Each stepped planet in a robot joint's gearbox has a small gear that drives the output ring, with 365 N at the tooth at peak. The ring has 114 teeth of module 0.4 and the orbit's radius is 18 mm, which fixes the small gear at 24 teeth. Heights count from the planet's rear end. A separate wheel, 4 mm wide, fills 0 to 4 and passes on 1.75 N m; its 8.9 mm bore has 24 grooves of the same tooth form, 9.3 mm across their floors. The ring's teeth begin at 4.45. Inside run two rows of fifteen needles, 1 x 3.8 mm, on a 4 mm axle. Thrust washers leave 9.1 mm for the planet's length. There are three planets per joint, so 3,000 a year, all greased.

One piece has to be gear, spline and needle race, which calls for a hard skin on a tough core: 16MnCr5, turned, hobbed and carburised.

The blank has a step. From 4 to 9 mm it carries full teeth, 10.4 mm across the tips. Below that the same teeth are cut down to 9.31 mm and become the spline for the wheel. One pass of the hob, end to end, cuts both, so gear and spline are in line without timing. The 0.01 mm over the wheel's grooves makes a light press that centres it.

The spline's flanks see about 1,750 / 4.55 = 385 N over 24 x (3.5 x 0.2 + 0.5 x 0.1) = 18 mm², or 21 MPa; the last 0.5 mm before the full teeth is relieved to half the height.

The 6 mm bore is the needles' outer race and leaves 1.3 mm under the roots. It is ground in one holding with the spline's tips, so that wheel and needles share an axis. If those tips ran square into the full teeth at 4 mm, grinding would leave a radius of 0.1 mm or so there, which would hold the wheel off its shoulder by about as much. So the blank has a relief, from 3.5 to 4 mm and 0.1 mm deep, in which the grinding runs out. At 9 mm long, the pinion has 0.1 mm of end play.

CAD program (build123d, mm):

```python
"""Planet pinion."""

from collections import namedtuple
from math import acos, cos, degrees, dist, pi, radians, sin, tan
from build123d import *

BODY_R = 28.5
FACE_Z = 47
SEAT = 0.005  # a light press for the spline's tips, on the radius
Gear = namedtuple("Gear", "teeth module shift addendum")
PINION_G = Gear(24, 0.4, 0, 1)
PRESSURE_ANGLE, BACKLASH, DEDENDUM = 20, 0.02, 1.25
PLANET_L = 9
WHEEL_W = 4
SPLINE_R = 4.65
SPLINE_RELIEF_W, SPLINE_RELIEF_DEPTH = 0.5, 0.1  # where the grinding of the spline's tips runs out, at the full teeth
AXLE_D = 4
NEEDLE_D = 1
PLANET_BORE_R = AXLE_D / 2 + NEEDLE_D


def polar(r, angle):
    return r * cos(radians(angle)), r * sin(radians(angle))


def chamfered(profile):
    points = []
    for before, corner, after in zip(profile[-1:] + profile[:-1], profile, profile[1:] + profile[:1]):
        if len(corner) == 2:
            points.append(corner)
            continue
        for other in (before, after):
            share = corner[2] / dist(corner[:2], other[:2])
            points.append(tuple(c + (o - c) * share for c, o in zip(corner[:2], other)))
    return points


def section(profile):
    with BuildSketch(Plane.XZ, mode=Mode.PRIVATE) as sketch:
        Polygon(*chamfered(profile)[::-1], align=None)
    return sketch.sketch


def pitch_r(gear):
    return gear.module * gear.teeth / 2


def tip_r(gear):
    return pitch_r(gear) + gear.addendum * gear.module


def root_r(gear):
    return pitch_r(gear) + gear.module * (DEDENDUM if gear.addendum < 0 else gear.shift - DEDENDUM)


def tooth_corners(gear, radii=None, play=0):
    """Each tooth (a ring's: each gap), wider by play, as root, middle and tip of its two involute flanks; the first stands on +X."""
    pitch, inward = pitch_r(gear), gear.addendum < 0
    base = pitch * cos(radians(PRESSURE_ANGLE))
    involute = lambda r: tan(acos(base / r)) - acos(base / r)
    width = gear.module * (pi / 2 + 2 * gear.shift * tan(radians(PRESSURE_ANGLE))) + (BACKLASH if inward else -BACKLASH) + play
    half = lambda r: degrees(width / 2 / pitch + involute(pitch) - involute(max(r, base)))
    radii = radii or ((tip_r(gear) - 0.05, pitch, root_r(gear)) if inward else (root_r(gear), pitch, tip_r(gear) + 0.05))
    return [[polar(r, k * 360 / gear.teeth + way * half(r)) for way in (-1, 1) for r in radii[::-way]] for k in range(gear.teeth)]


def toothed(gear, radii=None, play=0):
    corners = tooth_corners(gear, radii, play)
    with BuildSketch(mode=Mode.PRIVATE) as sketch:
        edges = []
        for tooth, following in zip(corners, corners[1:] + corners[:1]):
            edges += [Edge.make_three_point_arc(*tooth[:3]), Edge.make_line(*tooth[2:4]), Edge.make_three_point_arc(*tooth[3:]), Edge.make_line(tooth[5], following[0])]
        add(Face(Wire(edges)))
    return sketch.sketch


PINION = [(tip_r(PINION_G), PLANET_L, 0.2), (tip_r(PINION_G), WHEEL_W), (SPLINE_R + SEAT - SPLINE_RELIEF_DEPTH, WHEEL_W),
          (SPLINE_R + SEAT - SPLINE_RELIEF_DEPTH, WHEEL_W - SPLINE_RELIEF_W), (SPLINE_R + SEAT, WHEEL_W - SPLINE_RELIEF_W), (SPLINE_R + SEAT, 0, 0.2), (PLANET_BORE_R, 0, 0.1), (PLANET_BORE_R, PLANET_L, 0.1)]
profile = PINION
teeth = toothed(PINION_G)

with BuildPart(mode=Mode.PRIVATE) as part:
    revolve(section(profile), Axis.Z)
    with BuildSketch():
        Circle(BODY_R)
        add(teeth, mode=Mode.SUBTRACT)
    extrude(amount=FACE_Z, mode=Mode.SUBTRACT)

result = part.part
```
